- Leads two 4.5 mm and two 3 mm cables through a greased robot joint, and keeps grease and spinning parts off them. 200 a year.
- Datum: the end face of the reducer's output neck, z = 0, measured into the joint.
- Neck: 24 mm bore, 7.5 mm deep, its first 1 mm widened. The tube turns with it. The reducer's bearing lies behind, so nothing may be pressed in.
- Around the tube: a hollow shaft with a 20 mm bore, z = 8.5 to 57, at up to 4,000 rpm.
- Far end: a lip seal for 18 mm, z = 62 to 65, in a wall that ends at z = 67. The joint turns ±190 degrees at 300 degrees/s.
- Warm grease at up to 0.5 bar pushes on the tube.

A seal lip runs on one end, so the tube needs a smooth, rustproof surface: stainless steel 304, turned and drilled from bar, then ground on head and seal track.

Since pressing is ruled out, the head slides into the neck and is bonded. Its land is 23.96 mm across and 4.5 mm long, of which 3.5 mm lies in the full bore. At 2 MPa that holds π × 24 × 3.5 × 2 = 530 N; the grease pushes with about 10 N. A groove behind the land, 2 mm wide and 1.2 mm deep, takes a 1.5 mm O-ring squeezed by a fifth, which keeps grease off the bond. A 28 mm flange stops the tube at the right depth and sets it square.

The barrel is 18 mm outside, 1 mm clear of the spinning shaft, with a 14.5 mm bore. It ends 1 mm beyond the wall. Both mouths are rounded, 2 mm at the head and 1 mm at the far end, so the twisting cables don't chafe.

The part in OpenSCAD (millimetres):

```openscad
// Roll cable tube. z = 0 is the flange's outer face, 1.5 mm outside the end face of the reducer's neck; z runs into the joint.

$fn = 96;

PLAY = 0.04;

tube = [18, 14.5, 69.5];  // cable tube: outside, bore, length
O_CORD = 1.5;
TUBE_LIP = 2;
O_GROOVE = [2, 0.8 * O_CORD];  // width, depth
// of a steel cable tube: the lengths of its flange, its bonded land and its whole head
TUBE_FLANGE = 1.5;
TUBE_LAND = 4.5;
TUBE_HEAD = 7.5;
tube_head = tube[0] + 6;  // the diameter of the head

GUIDE_EDGE = 2;  // the radius at the head's mouth; the far mouth has half of it

function arc(centre, radius, from, to, steps = $fn / 4) =
    [for (i = [0:steps])
        let (a = from + (to - from) * i / steps)
        centre + radius * [cos(a), sin(a)]];

// The head carries an O-ring and slides into the reducer's neck up to the flange; the far end is a lip seal's track.
module steel_tube_section() {
    r = tube[0] / 2;
    bore = tube[1] / 2;
    length = tube[2];
    head = tube_head / 2;
    wide = O_GROOVE[0];
    deep = O_GROOVE[1];
    groove = TUBE_FLANGE + TUBE_LAND;
    end = TUBE_FLANGE + TUBE_HEAD;
    rim = head - 0.4;
    land = head - PLAY / 2;
    far_edge = GUIDE_EDGE / 2;

    polygon(concat(
        arc([bore + GUIDE_EDGE, GUIDE_EDGE], GUIDE_EDGE, 180, 270),
        [
            [head + TUBE_LIP, 0],
            [head + TUBE_LIP, TUBE_FLANGE],
            [land, TUBE_FLANGE],
            [land, groove],
            [head - deep, groove],
            [head - deep, groove + wide],
            [rim, groove + wide],
            [rim, end - 0.3],
            [rim - 0.3, end],
            [r, end],
            [r, length - 1],
            [r - 0.4, length]
        ],
        arc([bore + far_edge, length - far_edge], far_edge, 90, 180)
    ));
}

rotate_extrude()
    steel_tube_section();
```
